A solid-state relay switching 4.35 A loses about 5 W (at 1.2 V) and needs cooling inside the electrics bay of a bench hot plate, where a fan blows air along the x axis at about 60 °C. The relay's base is 45 mm long in x and 58 mm wide, with two M4 screws at y ±24 from its centre that reach 6 mm below it. The part stands on the steel chassis floor, which offers M4 threads at y ±36.5 from the same centre, reached by a driver from above with the relay in place; a valve stands 48 mm from the centre on one side. Production is 200 units a year, with one in each.

Five watts in moving air needs a modest finned block. It is sawn from an aluminium 6063-T6 profile and then drilled, so the fins, base and feet all run the same way, along the fan's air.

The 6 mm base, 62 × 50 mm, supports the whole relay and gives its M4 screws 6 mm of thread. Six fins 2 mm thick reach 20 mm down to the floor, which closes the 10 mm spaces between them into channels. With the outer faces, fins and base offer about 0.0145 m². Taking 20 W/m²K, the rise is 5 / (20 × 0.0145) = 17 K, still to be tested.

At a fin pitch of 12 mm, the relay's screw holes at ±24 mm fall midway between two fins, so drill and tap run clear. The feet are 2 mm thick and stand out 11 mm beyond the outer fins. That brings the chassis screws out from under the relay, and the full width of 84 mm still clears the valve by 6 mm.

The model, in build123d:

```python
"""Heat sink."""

from math import cos, radians, sin
from build123d import *

CLEAR = {3: 3.4, 4: 4.5, 5: 5.5}
SINK_L = 50
SINK_W = 62
SINK_H = 26
SINK_FOOT = 11
SINK_BASE, FIN, FINS, SSR_HOLES = 6, 2, 6, [(0, -24), (0, 24)]


def polar(radius, *angles):
    return [(radius * cos(radians(a)), radius * sin(radians(a))) for a in angles]


SINK_HOLES = polar((SINK_W + SINK_FOOT) / 2, 90, 270)


def discs(*patterns):
    """Round holes to cut, as pairs of diameter and places."""
    with BuildSketch() as s:
        for d, places in patterns:
            with Locations(*places):
                Circle(d / 2)
    return s.sketch


with BuildPart() as p:
    with BuildSketch(Plane.YZ):
        with Locations((0, SINK_H - SINK_BASE / 2)):
            Rectangle(SINK_W, SINK_BASE)
        with Locations((0, SINK_H / 2)), GridLocations((SINK_W - FIN) / (FINS - 1), 0, FINS, 1):
            Rectangle(FIN, SINK_H)
        with Locations(*[(y, FIN / 2) for _, y in SINK_HOLES]):
            Rectangle(SINK_FOOT, FIN)
    extrude(amount=SINK_L / 2, both=True)
    extrude(discs((CLEAR[4], SINK_HOLES), (4, SSR_HOLES)), amount=SINK_H, mode=Mode.SUBTRACT)

result = p.part
```
